Cloth hangs down over the drive motor of a seam sealing machine. We need the shell that covers the motor's top and front.
- Datum: the column's left face (x = 0, to the right), its front face (y = 0, forwards), and the top of the foot it stands on (z = 0). Column and foot are 120.65 wide, corners R7.
- Motor: 86 square, corners chamfered 6, axis at y = 69.7, z = 45.2, from x = -92 to 26.
- Motor bracket: x = 26 to 102, 86 wide about the same y, 88.9 high, upper corners chamfered 6. Slots in its foot let it move 3.3 forwards with the motor, to tighten the chain.
- M4 threads at x = 18 and 96: in the column at z = 115.2, in the foot at y = 153.
- Left of the column, a shaft cover's front face stands at y = -3, its top at z = 97.15. The tops must be flush.
- Flat end plates close the shell, outer faces at x = -174 and 116.
- Yearly need: 300.

One sheet can form top and front, so I laser-cut it from 1.52 mm DC01, bend its tabs, roll the curve and powder coat it once the end plates are welded in.

The top lies at 97.15 mm, flush with the shaft cover, and clears the bracket by 6.7 mm. The front stands 135 mm from the column. Between them runs a 45 mm radius, over which hanging cloth slides. It passes the bracket's chamfered corner with 3.1 mm as first fitted, and still with 1.6 mm when the bracket has moved its full 3.3 mm forwards to tighten the chain. A 50 mm radius would pass at first, but the moved corner would run 0.2 mm into it. I ask the end plates' designer to round their upper front corners to 43.5 mm, to fit inside the curve; their present 48.5 mm would leave a gap of 2.1 mm at the weld.

Left of the column the top reaches back to 0.3 mm from the shaft cover. In front of the column it ends in an upright tab, and the front ends in a tab on the foot. Both are 25 mm deep, with 7 mm corners. Their 4.5 × 12.5 mm slots let the cover shift sideways until it lines up: about 4 mm to the left, but only 2.5 mm to the right, where its top meets the column's rounded corner. A 7 mm wide relief separates the tabs' bends from the plain sheet beside them. The program breaks the long cut edges by 0.2 mm, and with them the tabs' sides and rounded corners, as hands and cloth meet them. It leaves the slots and the relief square; they must be deburred before coating.

CAD program (CadQuery, mm):

```python
"""Motor cover. x and z are the brief's; y runs backwards, and the column's front face is at y = -30."""

import cadquery as cq

SHEET = 1.52
EDGE_BREAK, SHORT_EDGE = 0.2, 25  # of long cut edges, from which the chamfer runs on round the tabs' sides and corners; slots and bend reliefs stay square here
TUBE_H = 69.85
FRONT = -30
BASE_Z = 103
COLUMN_X = 800
DECK = BASE_Z + TUBE_H
COVER_TOP = 270
COVER_Y = (-27, 63)
MOTOR_COVER_X, MOTOR_COVER_Y, MOTOR_COVER_R, TAB, TAB_HOLE, TAB_R = (626, 916), -165, 45, 25, 18, 7
TAB_SCREWS = (818, 896)

left, right, front, top = MOTOR_COVER_X[0] - COLUMN_X, MOTOR_COVER_X[1] - COLUMN_X, MOTOR_COVER_Y, COVER_TOP - DECK
crown = MOTOR_COVER_R - SHEET  # inner radius; clears the motor bracket at the front end of its slots


def hood(back, foot, start, end):
    """The plain bent sheet from x = start to end, without tabs."""
    return (
        cq.Workplane("YZ", origin=(start, 0, 0))
        .moveTo(back, top)
        .lineTo(front + MOTOR_COVER_R, top)
        .tangentArcPoint((-MOTOR_COVER_R, -MOTOR_COVER_R))
        .lineTo(front, foot)
        .lineTo(front + SHEET, foot)
        .lineTo(front + SHEET, top - MOTOR_COVER_R)
        .tangentArcPoint((crown, crown))
        .lineTo(back, top - SHEET)
        .close()
        .extrude(end - start)
    )


# The sheet with a tab up at the back and a tab forward at the foot
tabbed = (
    cq.Workplane("YZ", origin=(6, 0, 0))
    .moveTo(FRONT - SHEET, top + TAB)
    .lineTo(FRONT - SHEET, top + SHEET)
    .tangentArcPoint((-SHEET, -SHEET))
    .lineTo(front + MOTOR_COVER_R, top)
    .tangentArcPoint((-MOTOR_COVER_R, -MOTOR_COVER_R))
    .lineTo(front, 2 * SHEET)
    .tangentArcPoint((-SHEET, -SHEET))
    .lineTo(front - TAB, SHEET)
    .lineTo(front - TAB, 0)
    .lineTo(front - SHEET, 0)
    .tangentArcPoint((2 * SHEET, 2 * SHEET))
    .lineTo(front + SHEET, top - MOTOR_COVER_R)
    .tangentArcPoint((crown, crown))
    .lineTo(FRONT - 2 * SHEET, top - SHEET)
    .tangentArcPoint((2 * SHEET, 2 * SHEET))
    .lineTo(FRONT, top + TAB)
    .close()
    .extrude(right - 6)
)

piece = (
    hood(COVER_Y[0] - 0.3, 0, left, -1)
    .union(hood(FRONT - 5, 5, -1, 6))
    .union(tabbed)
    .edges("(|Y and >Z) or (|Z and <Y)")
    .fillet(TAB_R)
)

# Screw slots in both tabs
upper_slots = (
    cq.Workplane("XZ", origin=(0, FRONT, 0))
    .pushPoints([(x - COLUMN_X, top + TAB_HOLE) for x in TAB_SCREWS])
    .slot2D(4.5 + 8, 4.5)
    .extrude(2)
)
lower_slots = (
    cq.Workplane("XY")
    .pushPoints([(x - COLUMN_X, front - TAB_HOLE) for x in TAB_SCREWS])
    .slot2D(4.5 + 8, 4.5)
    .extrude(2)
)
piece = piece.cut(upper_slots).cut(lower_slots)

# Break the long edges of the cut faces
foot = piece.faces(cq.selectors.NearestToPointSelector(((left - 1) / 2, front + SHEET / 2, 0)))
result = (
    piece.faces("<X or >X or <Y or >Y or >Z")
    .add(foot)
    .edges()
    .filter(lambda edge: edge.Length() > SHORT_EDGE)
    .chamfer(EDGE_BREAK)
)
```
